This part holds the fixed end of a lift's ball screw between two upright steel plates whose inner faces are 184 mm apart. Datum: the screw's axis; z up.

Two 15 × 35 × 11 bearings sit side by side. A bell with a 3 mm spigot closes them from the rear; its four M5 screws, on a 52 mm circle, enter from the front. The screw pulls forward with up to 6.4 kN. The side plates have holes for M6 at z −28 and −11 and for 6 mm dowels at z +4 and +19.

In front, two guide bars meet it at x ±48, z −18.5, each with two M5 threads 20 mm apart and a 6 mm dowel. On top it carries a 3 mm guard and, at x −72, a sensor 12 mm high. A moving 25 mm shaft comes down to z +38.5, and the two sloping arms on it, at x ±81 to ±91, come down to z +31 over this part's rear edge. A light camera plate hangs from z −38 at x ±48.

Build 800 a year.

The thrust sets the shape. I mill a 30 mm thick aluminium block, 184 mm wide. The 35 mm seat enters from the rear, 25 mm deep: 22 for the bearings and 3 for the spigot. A 5 mm shoulder with a 29 mm bore stops the outer rings and takes the 6.4 kN at 6,400/302 = 21 MPa.

As a beam between the plates, the block sees at most 6.4 kN × 184/4 = 294 N m. At the seat about 35 mm of height remains, and 294,000/5,250 = 56 MPa. Two dowels in each end pass the thrust to the plates, with two M6 threads beside them.

The top rises to z +32 in the middle, so the guard ends 3.5 mm under the shaft. The flanks drop to +26, because the sensor would otherwise reach the shaft, and at +32 the arms would strike both ends; at +26 they clear them by 5 mm. Counterbores in front sink the bell's screw heads. The guide bars' dowels and screw holes are made from the same face.

The model, in CadQuery:

```python
"""Bearing bridge. About the screw's axis, from its rear face. It holds the screw's pair of bearings between the lift sides."""

from math import cos, radians, sin, tan
import cadquery as cq

RIGHT = 1
LEFT = -1
SIDES = (RIGHT, LEFT)
PITCH = {3: 0.5, 4: 0.7, 5: 0.8, 6: 1, 8: 1.25}
CLEARANCE = {3: 3.4, 4: 4.5, 5: 5.5, 6: 6.6, 8: 8.4}
DRILL_POINT = 140
LEAD_IN = 0.5
LOW_Z = 152
CHEEK_X = 92
DOWEL = (6, 20)
BRIDGE_Y, BRIDGE_Z, BRIDGE_SCREWS, BRIDGE_DOWELS = (-30, 0), (114, 178), (124, 141), (156, 171)
BRIDGE_CROWN = (43, 57, 184)  # half widths and height of the seat for the drip guard
GUARD_SCREWS = [(x, -22) for x in (-38, -27, 27, 38)]
GUIDE_X = 48
GUIDE_Z = (126, 141)
GUIDE_SCREWS = 10
THRUST_BEARING, BEARING_SHOULDER = (15, 35, 11), 5  # 7202
REDUCER_PCD = 52
FLAG_X = -72
LIMIT_Y = (-5.5, 240)
LIMIT_HOLES = 10
CAMERA_PLATE_SCREWS = 48


def circle(radius, angles):
    return [(radius * cos(radians(a)), radius * sin(radians(a))) for a in angles]


def middle(pair):
    return (pair[0] + pair[1]) / 2


def span(pair):
    return pair[1] - pair[0]


def turned(*profile):
    """A solid of revolution about z through the points (diameter, z), to be cut at each point of a workplane."""
    piece = cq.Workplane("XZ").polyline([(d / 2, z) for d, z in profile]).close().revolve(360, (0, 0, 0), (0, 1, 0)).val()
    return lambda place: piece.moved(place)


def point_of(d):
    return d / 2 / tan(radians(DRILL_POINT / 2))


def tapped(m, depth):
    """A blind tapped hole, drilled three pitches deeper."""
    core, drilled = m - PITCH[m], depth + 3 * PITCH[m]
    return turned((0, 0), (m, 0), (m, -depth), (core, -depth), (core, -drilled), (0, -drilled - point_of(core)))


def seat(d, depth, blind=False):
    """A reamed or bored seat with a lead-in; a blind one ends in its pilot drill's point."""
    pilot = d - 0.2 if d < 13 else d - 0.5
    end = ((pilot, -depth), (pilot, -depth - 1), (0, -depth - 1 - point_of(pilot))) if blind else ((0, -depth),)
    return turned((0, 0), (d + 2 * LEAD_IN, 0), (d, -LEAD_IN), (d, -depth), *end)


def jig_seat(d, depth):
    """A blind seat that is reamed on the drill press, down to its twist drill's point."""
    pilot = d - 0.2 if d < 13 else d - 0.5
    return turned((0, 0), (d + 2 * LEAD_IN, 0), (d, -LEAD_IN), (d, -depth), (pilot, -depth), (0, -depth - 0.3 * pilot))


BELL_SCREWS_AT = circle(REDUCER_PCD / 2, (45, 135, 225, 315))
LIMIT_SCREWS_AT = [(FLAG_X + way * LIMIT_HOLES, LIMIT_Y[0]) for way in SIDES]
CAMERA_SCREWS_AT = [(side * CAMERA_PLATE_SCREWS, 0) for side in SIDES]
GUIDE_SCREWS_X = [side * GUIDE_X + way * GUIDE_SCREWS for side in SIDES for way in SIDES]

thick, (z0, z1), (flat, foot, crown), guide = span(BRIDGE_Y), (z - LOW_Z for z in BRIDGE_Z), BRIDGE_CROWN, middle(GUIDE_Z) - LOW_Z
top = crown - LOW_Z

rear = cq.Workplane("XZ")
front = cq.Workplane("ZX", origin=(0, thick, 0))  # its points are (z, x)
under = cq.Workplane(cq.Plane((0, thick / 2, z0), (1, 0, 0), (0, 0, -1)))

bridge = (
    cq.Workplane("XZ")
    .polyline([(-CHEEK_X, z0), (CHEEK_X, z0), (CHEEK_X, z1), (foot, z1), (flat, top), (-flat, top), (-foot, z1), (-CHEEK_X, z1)])
    .close()
    .extrude(-thick)
    # guide screws and dowels
    .copyWorkplane(front)
    .pushPoints([(guide, x) for x in GUIDE_SCREWS_X])
    .hole(CLEARANCE[5], thick)
    .copyWorkplane(front)
    .pushPoints([(guide, side * GUIDE_X) for side in SIDES])
    .cutEach(seat(DOWEL[0], DOWEL[1] / 2 + 1, blind=True), True)
    # bearing seat and its shoulder
    .copyWorkplane(rear)
    .cutEach(seat(THRUST_BEARING[1], thick - BEARING_SHOULDER), True)
    .copyWorkplane(rear)
    .hole(29, thick)
    # bell screws
    .copyWorkplane(front)
    .pushPoints([(z, x) for x, z in BELL_SCREWS_AT])
    .cboreHole(CLEARANCE[5], 10, 5.5, thick)
)

# screws and dowels of the lift sides
for side in SIDES:
    cheek = cq.Workplane(cq.Plane((side * CHEEK_X, thick / 2, 0), (0, 0, 1), (side, 0, 0)))
    bridge = (
        bridge.copyWorkplane(cheek)
        .pushPoints([(z - LOW_Z, 0) for z in BRIDGE_SCREWS])
        .cutEach(tapped(6, 15), True)
        .copyWorkplane(cheek)
        .pushPoints([(z - LOW_Z, 0) for z in BRIDGE_DOWELS])
        .cutEach(jig_seat(DOWEL[0], DOWEL[1] / 2), True)
    )

# camera plate, limit switch and drip guard screws
bridge = (
    bridge.copyWorkplane(under)
    .pushPoints(CAMERA_SCREWS_AT)
    .cutEach(tapped(3, 8.5), True)
    .copyWorkplane(cq.Workplane("XY", origin=(0, -BRIDGE_Y[0], z1)))
    .pushPoints(LIMIT_SCREWS_AT)
    .cutEach(tapped(3, 8.5), True)
    .copyWorkplane(cq.Workplane("XY", origin=(0, -BRIDGE_Y[0], top)))
    .pushPoints(GUARD_SCREWS)
    .cutEach(tapped(3, 8.5), True)
)

result = bridge
```
